When a fuse link melts, this lever pulls its tail out of the tube and frees a folding joint. Sizes count from its pin's axis with the lever armed; "ahead" is up the tube, "out" is towards it.

- Turns on a 5 mm pin in a slot 20 mm wide
- A coil spring around the pin, 16 mm wide, drives it with 0.54 N m
- The link's 4 mm tail leaves a 13 mm bore, which opens 2 mm ahead with its axis 50 mm out. The tail runs over the lever and, while taut, holds it armed.
- Armed, it must hold down the tube's toe: 22 mm wide, outer face at 19 mm radius, from 100° to 114° (0° ahead, 90° out). The toe pushes outward and must never jam the lever.
- After 90° it meets a stop, 2.3 mm below the axis and 10 to 15 mm ahead
- Keep out of the gas jet from the bore
- Rain, −40 to +60 °C; 30,000 a year

Two ears, a web and an arm are stamped and bent from one piece of 1.2 mm stainless 304, which needs no coating outdoors. The ears measure 19.2 mm across, so each side has 0.4 mm in the slot, and the 16.8 mm between them takes the spring.

Each ear has a horn that reaches over the toe. Its face slopes by 18°. With friction of 0.2 anything above 11° slides, so once the tail goes slack the toe pushes the horns off instead of jamming them.

The arm is 14 mm wide and its tip reaches 47 mm from the pin. Armed, the tip ends 43.2 mm out, just short of the bore's edge at 43.5, so the tail leaves the tube nearly straight and the gas jet passes by. A half-round notch, 6 mm wide, keeps the tail on the tip. Behind the pin, a 9.5 mm heel strikes the stop after 90°.

CAD program (OpenSCAD, mm):

```openscad
// Flipper. Its pin's axis is y, through the origin. When it is armed, x points to 125 degrees and z to 215 (0 is ahead, 90 is out).

$fn = 96;
eps = 0.01;

AXLE_HOLE = 5.2;
FLIPPER_T = 1.2;
FLIPPER_W = 19.2;
ARM_W = 14;
WEB_Z = 9.5;
FLIPPER_HEEL = 9.5;
FLIPPER_L = 38;
FLIPPER_PATH = [[-FLIPPER_HEEL, WEB_Z + FLIPPER_T / 2], [FLIPPER_L, WEB_Z + FLIPPER_T / 2], [FLIPPER_L + 8, -9]];
FLIPPER_TIP_R = 3;
CABLE_NOTCH = 3;
EAR = [[-6, WEB_Z - FLIPPER_T], [-6, -5.5, 4], [6, -5.5, 4], [14.5, 0, 1], [18.4, -1.3, 0.8], [19.1, -6.7, 0.6], [22, -8.5, 1], [26, 1.5, 4], [26, WEB_Z - FLIPPER_T]]; // its horn rides on the tube's toe with a ramp of 18 degrees

function unit(v) = v / norm(v);
function xy(c) = [c[0], c[1]];

// The points of corner c, rounded with radius r, between corners a and b.
function rounded(a, c, b, r) =
    r == 0 ? [c] :
    let (
        u = unit(a - c),
        v = unit(b - c),
        half = acos(u * v) / 2,
        centre = c + unit(u + v) * r / sin(half),
        from = c + u * r / tan(half) - centre,
        start = atan2(from[1], from[0]),
        turn = (180 - 2 * half) * sign(cross(v, u)),
        steps = max(1, ceil($fn * abs(turn) / 360))
    )
    [for (i = [0 : steps]) centre + r * [cos(start + turn * i / steps), sin(start + turn * i / steps)]];

// A face through corners [x, y] or [x, y, radius].
module outline(corners) {
    n = len(corners);
    polygon([
        for (i = [0 : n - 1])
            let (c = corners[i])
            each rounded(xy(corners[(i + n - 1) % n]), xy(c), xy(corners[(i + 1) % n]), len(c) > 2 ? c[2] : 0)
    ]);
}

function left(a, b) = let (d = unit(b - a)) [-d[1], d[0]];

// Corner i of a path moved to its left by d, with radius r at the bends.
function beside(path, i, d, r) =
    let (
        last = len(path) - 1,
        m = left(path[max(i - 1, 0)], path[max(i, 1)]),
        n = left(path[min(i, last - 1)], path[min(i + 1, last)]),
        p = path[i] + d * (m + n) / (1 + m * n)
    )
    [p[0], p[1], i == 0 || i == last ? 0 : r];

// Flat stock bent to the right along its middle line, with that inside radius.
module strip(path, thickness, radius, width) {
    last = len(path) - 1;
    linear_extrude(height = width, center = true)
        outline([
            for (i = [0 : last]) beside(path, i, thickness / 2, radius + thickness),
            for (i = [last : -1 : 0]) beside(path, i, -thickness / 2, radius)
        ]);
}

web = FLIPPER_PATH[0][1];
side = (FLIPPER_W - FLIPPER_T) / 2;
knee = FLIPPER_PATH[1];
tip = FLIPPER_PATH[2];

difference() {
    union() {
        intersection() {
            rotate([90, 0, 90])
                strip([[-side, -FLIPPER_L], [-side, web], [side, web], [side, -FLIPPER_L]], FLIPPER_T, FLIPPER_T, 2 * FLIPPER_L);
            rotate([90, 0, 0])
                linear_extrude(height = 2 * FLIPPER_W, center = true)
                    outline(concat(EAR, [[EAR[len(EAR) - 1][0], 2 * web], [EAR[0][0], 2 * web]]));
        }
        rotate([90, 0, 0])
            strip(FLIPPER_PATH, FLIPPER_T, FLIPPER_TIP_R, ARM_W);
    }

    // groove for the link's tail
    translate([tip[0], 0, tip[1]])
        rotate([0, atan2(knee[1] - tip[1], tip[0] - knee[0]), 0])
            cylinder(r = CABLE_NOTCH, h = 2 * FLIPPER_T, center = true);

    rotate([90, 0, 0])
        cylinder(d = AXLE_HOLE, h = FLIPPER_W + 2 * eps, center = true);
}
```
